- A robot seeks the way out by light. This part holds its light sensor, points it straight ahead and keeps light from behind off it.
- Datum: the front end of this part, on its axis.
- Sensor: a disc 5 mm in diameter and 2.4 mm thick, with two legs 2.4 mm apart and 8 mm long. Its face stands 0.8 mm ahead of the datum.
- Two 1.1 mm leads are soldered to the legs first, so the sensor goes in from the back.
- Behind, the leads are wrapped with tape into a bundle of 13 x 12 mm, which must butt on the rear end and close it.
- It lies along the flat top of a chip, 7 mm wide, from 14.5 mm behind the datum rearward, held by a glue bead.
- Clear of a connector's box, which runs from 0.9 mm behind the datum forward. Its top is 3.7 mm above the chip's top, and its near end is 3.05 mm to one side of the axis.
- No load beyond a tug on the leads. Indoor lamps.
- 100 pieces a year.

Everything here is round and on one axis, so I turn it from black PVC rod, which blocks light and cuts cleanly. The tip and its seat are cut first; the rear bore follows from the other end.

The sensor's seat is a 5.1 mm hole, open to the front, and glue holds the disc in it. From the rear, a 10 mm bore runs 19 mm deep and gives the soldered leads room. The drill's cone at its end leads the sensor into the seat as it is pushed forward.

The outside is 14 mm in diameter, so the 13 mm bundle butts on the rear face and shuts out light. The length of 31 mm puts 16.5 mm of tube on the chip for the glue bead. The front 11 mm taper to 7.5 mm, which leaves 1.2 mm of wall round the seat. The taper is needed to pass the connector: the box's top corner is 4.5 mm from the axis, and the tube's radius there is 4.0 mm, where a straight tube's 7 mm would hit it.

The sensor's face stands proud, so the tube shades its back and most of its side but doesn't narrow its view ahead.

CAD program (CadQuery, mm):

```python
"""Light tube. Shades the light sensor, which looks out of its tip at z = TUBE_L."""

import math
import cadquery as cq

TUBE_D = 14
TUBE_L = 31
TUBE_CONE = 11
TUBE_TIP_D = 7.5
TUBE_BORE = 10
TUBE_BORE_L = 19
LDR_SEAT_D = 5.1

point = (TUBE_BORE - LDR_SEAT_D) / 2 * math.tan(math.radians(31))

result = (
    cq.Workplane("XZ")
    .polyline([
        (TUBE_BORE / 2, 0),
        (TUBE_D / 2, 0),
        (TUBE_D / 2, TUBE_L - TUBE_CONE),
        (TUBE_TIP_D / 2, TUBE_L),
        (LDR_SEAT_D / 2, TUBE_L),
        (LDR_SEAT_D / 2, TUBE_BORE_L + point),
        (TUBE_BORE / 2, TUBE_BORE_L),
    ])
    .close()
    .revolve(360, (0, 0, 0), (0, 1, 0))
)
```
